- Carries the customer's load plate on a stage's moving block, reaching round a fixed cover that runs the full length above the block.
- Heights are from the stage's base, widths from its centre plane.
- Block: 54.4 long, 37.97 wide over its ground sides, top at 30, four M5 threads on 30 x 30, 6.3 deep.
- Cover: outside ±28, inside ±26.8, top at 42.2 with screw heads up to 43.5, lips down to 33.5. Two ribs underneath reach down to 40.
- Rail below: 60 wide, seals up to 24.8.
- Load plate: four M5 on 30 (along) x 70 (across). The whole stage may be 90 wide and 50 high.
- Switch flag: two M3 on each side at ±35, heights 30 and 38, in one end face.
- Loads: 30 kg, and 1,130 N along the travel at the load plate; about 4 kN there in a rare overrun.
- Light weight matters; 1,000 a year.

The section is the same all along, so the saddle is cut from its own 6061-T6 extrusion. Only the seat and pads are milled, parallel to each other; the rest is anodised.

The crown passes under the cover at height 38.5, 1.5 mm below the ribs. A gutter on each side drops to 32.5, 1 mm under the cover's lips. Outside them, pads 10 mm wide rise to 45 and stand 2 mm clear of the cover. Overall width is 80 mm.

The seat is 38.01 mm wide, so the block's ground sides locate it with 0.04 mm of play. Four M5 screws sit in counterbores with 3 mm of metal under their heads. At about 5 kN each and a friction of 0.15 they hold 3 kN, against 1,130 N of thrust. An overrun's 4 kN can shift the saddle until the screws bear on their holes, so it is checked afterwards. The underside at 25.5 clears the seals by 0.7 mm.

CAD program (CadQuery, mm):

```python
"""Saddle."""

import cadquery as cq

PITCH = {2: 0.4, 3: 0.5, 5: 0.8}
CLEARANCE = {2: 2.2, 3: 3.4, 5: 5.5}
DRILL_PAST = 2  # pitches of drilled hole beyond a thread
ROW_Y = 20.5
RACE_R = 1.55  # radius of the ball grooves in the block's sides
RACE_SHIFT = 0.035  # the grooves' centres lie this far outside ROW_Y
MOUNT_BORE_D = 9.5
BLOCK_L = 54.4
BLOCK_TOP = 30
BLOCK_CHAMFER = 0.5
BLOCK_RACE_Y = ROW_Y + RACE_SHIFT
BLOCK_SIDE = BLOCK_RACE_Y - RACE_R
TABLE_PITCH = 30
SADDLE_W, SADDLE_TOP, SADDLE_BOTTOM, SADDLE_CHAMFER = 80, 45, 25.5, 1
PAD_W, PAD_ROWS, PAD_DEEP = 10, 70, 10
SADDLE_SEAT_W = 2 * BLOCK_SIDE + 0.04  # located by the block's ground sides
FLAG_Z, SADDLE_FLAG_DEEP = (30, 38), 6  # two M3 in each wing's +x end, toward the stage's motor, take the flag for the switches on the rail's side
GUTTER_Y, GUTTER_Z, SADDLE_R = 25, 32.5, 0.5  # the cover's lips run in the gutters
SADDLE_CROWN = 38.5
SADDLE_SCREW_Z = 33


def symmetric_outline(right_half):
    return [*right_half, *((-u, v) for u, v in reversed(right_half))]


def tapped_hole(places, size, deep):
    return places.cboreHole(size - PITCH[size], size, deep, deep + DRILL_PAST * PITCH[size])


TABLE_HOLES = [(a * TABLE_PITCH / 2, b * TABLE_PITCH / 2) for a in (-1, 1) for b in (-1, 1)]
PAD_HOLES = [(a * TABLE_PITCH / 2, b * PAD_ROWS / 2) for a in (-1, 1) for b in (-1, 1)]
FLAG_HOLES = [(side * PAD_ROWS / 2, z) for side in (-1, 1) for z in FLAG_Z]


def saddle_section():
    side, seat = SADDLE_W / 2, SADDLE_SEAT_W / 2
    return symmetric_outline([
        (seat, BLOCK_TOP), (seat, SADDLE_BOTTOM + BLOCK_CHAMFER), (seat + BLOCK_CHAMFER, SADDLE_BOTTOM), (side - SADDLE_CHAMFER, SADDLE_BOTTOM),
        (side, SADDLE_BOTTOM + SADDLE_CHAMFER), (side, SADDLE_TOP), (side - PAD_W, SADDLE_TOP), (side - PAD_W, GUTTER_Z),
        (GUTTER_Y, GUTTER_Z), (GUTTER_Y, SADDLE_CROWN)])


saddle = (
    cq.Workplane("YZ")
    .polyline(saddle_section()).close()
    .extrude(BLOCK_L / 2, both=True)
)
# gutter corners, then the crown's edges
saddle = saddle.edges("|X").edges(
    cq.selectors.BoxSelector((-1, -SADDLE_W, GUTTER_Z - 0.1), (1, SADDLE_W, GUTTER_Z + 0.1))
).fillet(SADDLE_R)
saddle = saddle.edges("|X").edges(
    cq.selectors.BoxSelector((-1, -SADDLE_W, SADDLE_CROWN - 0.1), (1, SADDLE_W, SADDLE_CROWN + 0.1))
).fillet(2 * SADDLE_R)

saddle = (
    saddle.copyWorkplane(cq.Workplane("XY", origin=(0, 0, SADDLE_CROWN)))
    .pushPoints(TABLE_HOLES)
    .cboreHole(CLEARANCE[5], MOUNT_BORE_D, SADDLE_CROWN - SADDLE_SCREW_Z)
)
saddle = tapped_hole(
    saddle.copyWorkplane(cq.Workplane("XY", origin=(0, 0, SADDLE_TOP))).pushPoints(PAD_HOLES),
    5, PAD_DEEP)
saddle = tapped_hole(
    saddle.copyWorkplane(cq.Workplane("YZ", origin=(BLOCK_L / 2, 0, 0))).pushPoints(FLAG_HOLES),
    3, SADDLE_FLAG_DEEP)

result = saddle
```
